Between an air piston and two gripper jaws, this piece turns a 12 mm rise into 10 mm of outward travel on each side, and pulls the jaws back as it falls. Datum: centre of the jaw guide's floor, Z up, piston down. Sizes in mm.
- Jaw slots lean 39.8° inward from upright. Square to the ramp, the back is at 18.5, ledge 14.5, lip 10.5; widths 11 (hook), 6 (web), 16 (core).
- Housing slot: 24.5 wide, neck 15; the piece is lowered in through the neck. Upright grooves 5 wide, 34 across, corner radius 2, are open to the top.
- Cover: underside at Z 21.
- Below the floor: 12.3 hole, 12 lip seal, 12 piston seat with its bottom at Z -21.75, M6 screw from below.
- Force up to 1.1 kN; up to 1.3 kN sideways if one jaw touches first.
- 800 a year, greased.

Hooks, lugs and rod all rub, so wedge and rod are one piece of 16MnCr5. The rod is turned, the head milled from both sides, then the piece is case-hardened and ground. One piece also saves a joint in the force path.

The head is 14 mm wide, to pass the neck, and 8.5 mm high, so at full rise it stops 0.25 mm under the cover. Each end is a T-shaped hook: its back pushes the jaw out and its ledges pull it in, with 0.03 mm of play per face.

Two lugs, 4.94 mm wide, run in the grooves. They take side load off the rod and stop the wedge from turning while the piston screw is tightened. At 1.3 kN on about 41 mm² they see 32 MPa.

The rod is 11.97 mm, with a tapered end that spares the seal and a shallow neck under the head for the grinding wheel to run out.

The model, in CadQuery:

```python
"""Wedge."""

import math
import cadquery as cq

JAW_STROKE = 10
PISTON_STROKE = 12
RAMP = math.atan2(JAW_STROKE, PISTON_STROKE)  # lean of the wedge's hooks from upright
RECESS_Z = 5.5
EDGE = 0.5
FLOOR_Z = 32
ROD = 12
GUIDE_WIDTH, GUIDE_SPAN, GUIDE_CORNER = 5, 34, 2
SPIGOT_Z = RECESS_Z + 3
JAW_EDGE = 0.4
RAMP_BACK = 18.5
RAMP_LEDGE = 14.5
RAMP_LIP = 10.5
HOOK_SLOT = 11
RAMP_PLAY, SIDE_ROOM = 0.03, 0.25  # on each face
WEB_WIDTH, WEB_FILLET = 4.8, 0.5
WEDGE_WIDTH, WEDGE_Z, WEDGE_HEIGHT, WEDGE_LENGTH = 14, 0.25, 8.5, 45.5
LUG_WIDTH, LUG_SPAN, LUG_TIP = GUIDE_WIDTH - 0.06, GUIDE_SPAN - 0.2, GUIDE_CORNER - 0.1  # the lugs run in the wedge guide
RAMP_PLANE = cq.Plane(origin=(0, 0, 0), xDir=(0, 1, 0), normal=(-math.sin(RAMP), 0, math.cos(RAMP)))
HUB_HEIGHT = 3.5
PISTON_Z = SPIGOT_Z - HUB_HEIGHT
ROD_SEAT_Z = 5.25
ROD_D, ROD_LEAD, ROD_LEAD_ANGLE = ROD - 0.03, 1, 20
ROD_TIP = ROD_D - 2 * ROD_LEAD * math.tan(math.radians(ROD_LEAD_ANGLE))  # before the lead-in for the seal
ROD_END_Z = PISTON_Z + ROD_SEAT_Z - FLOOR_Z  # from the slot's floor, like the wedge's other heights
ROD_NECK, ROD_NECK_LENGTH, ROD_FILLET = ROD_D - 0.3, 1.2, 0.4  # run-out for the grinding wheel
ROD_NECK_SLOPE = (ROD_D - ROD_NECK) / 2 / math.tan(math.radians(ROD_LEAD_ANGLE))
THREAD_D, THREAD_DEPTH, THREAD_MOUTH = 6, 13, 0.2  # M6 x 1
CORE_D, CORE_DEPTH, CORE_POINT = 5, 15, 140


def symmetric(*half):
    """An outline from its right half."""
    return [*half, *[(-u, v) for u, v in reversed(half)]]


def ramp_x(distance, z):
    """Where a face of the ramp passes at height z."""
    return (distance - z * math.sin(RAMP)) / math.cos(RAMP)


def wedge_outline(back, length):
    """The wedge's side view, with its slanted faces at that distance."""
    top = WEDGE_Z + WEDGE_HEIGHT
    tip_z = (back - length / 2 * math.cos(RAMP)) / math.sin(RAMP)
    return symmetric((length / 2, WEDGE_Z), (length / 2, tip_z), (ramp_x(back, top), top))


hook, web = HOOK_SLOT / 2 - SIDE_ROOM, WEB_WIDTH / 2
ledge, core = RAMP_LEDGE + RAMP_PLAY, RAMP_LIP - SIDE_ROOM
wedge = (
    cq.Workplane("XZ")
    .polyline(wedge_outline(RAMP_BACK - RAMP_PLAY, WEDGE_LENGTH))
    .close()
    .extrude(WEDGE_WIDTH / 2, both=True)
)

# Four slanted grooves leave a T-shaped hook at each end, chamfered where it enters its jaw
groove = (
    cq.Sketch()
    .polygon([
        (web, -core), (web, -ledge), (hook, -ledge), (hook, -RAMP_BACK),
        (WEDGE_WIDTH, -RAMP_BACK), (WEDGE_WIDTH, -core), (web, -core),
    ])
    .vertices("<X")
    .fillet(WEB_FILLET)
)
grooves = (
    cq.Workplane(RAMP_PLANE)
    .placeSketch(groove)
    .extrude(2 * WEDGE_HEIGHT, both=True)
    .mirror("XZ", union=True)
)
wedge = wedge.cut(grooves).cut(grooves.mirror("YZ"))
wedge = (
    wedge.edges()
    .filter(lambda e: 0 <= e.Center().z <= WEDGE_Z + 1
            and all(abs(abs(v.Y) - hook) < 0.01 for v in e.Vertices()))
    .chamfer(JAW_EDGE)
)

# Two lugs share the side load with the piston's guide ring when one jaw meets the work first
lugs = (
    cq.Workplane("XY", origin=(0, 0, WEDGE_Z))
    .rect(LUG_WIDTH, LUG_SPAN)
    .extrude(WEDGE_HEIGHT)
    .edges("|Z")
    .chamfer(LUG_TIP)
)
wedge = (
    wedge.union(lugs)
    .edges("|Z")
    .filter(lambda e: abs(e.Center().x) < LUG_WIDTH / 2 + 0.01
            and abs(e.Center().y) < WEDGE_WIDTH / 2 + 0.01)
    .fillet(WEB_FILLET)
)
lead_ins = (
    cq.Workplane("XZ", origin=(0, -WEDGE_WIDTH / 2, 0))
    .pushPoints([(x, z) for x in (-LUG_WIDTH / 2 - EDGE, LUG_WIDTH / 2 + EDGE)
                 for z in (WEDGE_Z, WEDGE_Z + WEDGE_HEIGHT)])
    .polygon(4, 4 * EDGE)
    .extrude(LUG_SPAN / 2)
)
wedge = wedge.cut(lead_ins).cut(lead_ins.mirror("XZ"))

# Piston rod, in one piece with the wedge
neck_z = WEDGE_Z - ROD_NECK_LENGTH
rod = (
    cq.Workplane("XZ")
    .moveTo(0, ROD_END_Z)
    .lineTo(ROD_TIP / 2, ROD_END_Z)
    .lineTo(ROD_D / 2, ROD_END_Z + ROD_LEAD)
    .lineTo(ROD_D / 2, neck_z)
    .lineTo(ROD_NECK / 2, neck_z + ROD_NECK_SLOPE)
    .lineTo(ROD_NECK / 2, WEDGE_Z - ROD_FILLET)
    .tangentArcPoint((ROD_NECK / 2 + ROD_FILLET, WEDGE_Z), relative=False)
    .lineTo(WEDGE_WIDTH / 2 - EDGE, WEDGE_Z)
    .lineTo(0, WEDGE_Z + EDGE)
    .close()
    .revolve(360, (0, 0, 0), (0, 1, 0))
)
core_tip = CORE_DEPTH + CORE_D / 2 * math.tan(math.radians(90 - CORE_POINT / 2))
thread = (
    cq.Workplane("XZ", origin=(0, 0, ROD_END_Z))
    .polyline([
        (0, 0), (THREAD_D / 2 + THREAD_MOUTH, 0), (THREAD_D / 2, THREAD_MOUTH),
        (THREAD_D / 2, THREAD_DEPTH), (CORE_D / 2, THREAD_DEPTH),
        (CORE_D / 2, CORE_DEPTH), (0, core_tip),
    ])
    .close()
    .revolve(360, (0, 0, 0), (0, 1, 0))
)

result = wedge.union(rod).cut(thread)
```
